- Keeps leaves and hair off the long run of a turning shaft inside a pool cleaner.
- The shaft lies in a trough in a flat plastic deck. The trough is 18.8 mm wide at the deck's face and narrows downward by 1° each side.
- A 14 mm sleeve turns on the shaft; its top is 7.5 mm below the deck.
- Along the shaft the trough lies open for 84.5 mm, between a bearing's flange and the flange of a turbine hood. An ear of the hood reaches 10.5 mm nearer to the bearing, but only on one side, and from 15 mm off the shaft's axis outward.
- Two holes for 4.2 mm tapping screws, 34 mm apart across the trough, lie 38 mm from the bearing's flange.
- No load but handling; always under water in use.
- 15,000 a year.

This is a lid, and two screws are already placed for it. A plate 26 × 83.5 mm laps the trough by more than 3 mm each side. The screws' line isn't in the middle of the opening, so the plate reaches 37.5 mm from it toward the bearing and 46 mm toward the hood. That leaves 0.5 mm at each end, room for the mouldings' spread but not for a leaf or a tuft of hair, and passes the hood's ear by 2 mm. A plate of 66 mm with the screws in its middle would leave the trough open for 5 mm at the bearing and 13.5 mm at the hood, where hair could reach the turning sleeve. Turned end for end, the lid lands on the bearing's flange and doesn't lie flat, so a wrong fit shows at once. One cross strip, 45 × 12 mm, carries both screw holes.

Two ribs under the plate, 4 mm deep, drop into the trough with about 0.4 mm to spare each side. They locate the lid while the screws go in and stiffen it lengthwise. They end 3.5 mm above the turning sleeve.

The plate is 2.5 mm thick, injection moulded in ABS and parted at its upper face, so that holes and ribs need no slides.

The model, in CadQuery:

```python
"""Shaft cover."""

import math

import cadquery as cq

WALL = 2.5
TROUGH_W = 18
CLEAR_D = 4.5
SHAFT_COVER_L = 83.5
SHAFT_COVER_SHIFT = 4.25  # toward the turbine's hood, at +y: the ends lie 37.5 and 46 from the screws' line
SHAFT_COVER_SCREW = 17
RIB_H = 4
RIB_DRAFT = RIB_H * math.tan(math.radians(3))


def pad(length, width, radius):
    return (
        cq.Workplane("XY")
        .box(length, width, WALL, centered=(True, True, False))
        .edges("|Z")
        .fillet(radius)
    )


cover = pad(TROUGH_W + 8, SHAFT_COVER_L, 3).translate((0, SHAFT_COVER_SHIFT, 0))
cover = cover.union(pad(2 * SHAFT_COVER_SCREW + 11, 12, 5))

# ribs, narrowing downward
for way in (-1, 1):
    rib = (
        cq.Workplane("XY", origin=(way * (TROUGH_W / 2 - 0.7), SHAFT_COVER_SHIFT, -RIB_H))
        .rect(1.5 - 2 * RIB_DRAFT, SHAFT_COVER_L - 6 - 2 * RIB_DRAFT)
        .workplane(offset=RIB_H)
        .rect(1.5, SHAFT_COVER_L - 6)
        .loft()
    )
    cover = cover.union(rib)

# screw holes
screws = (
    cq.Workplane("XY")
    .pushPoints([(-SHAFT_COVER_SCREW, 0), (SHAFT_COVER_SCREW, 0)])
    .circle(CLEAR_D / 2)
    .extrude(WALL)
)

result = cover.cut(screws)
```
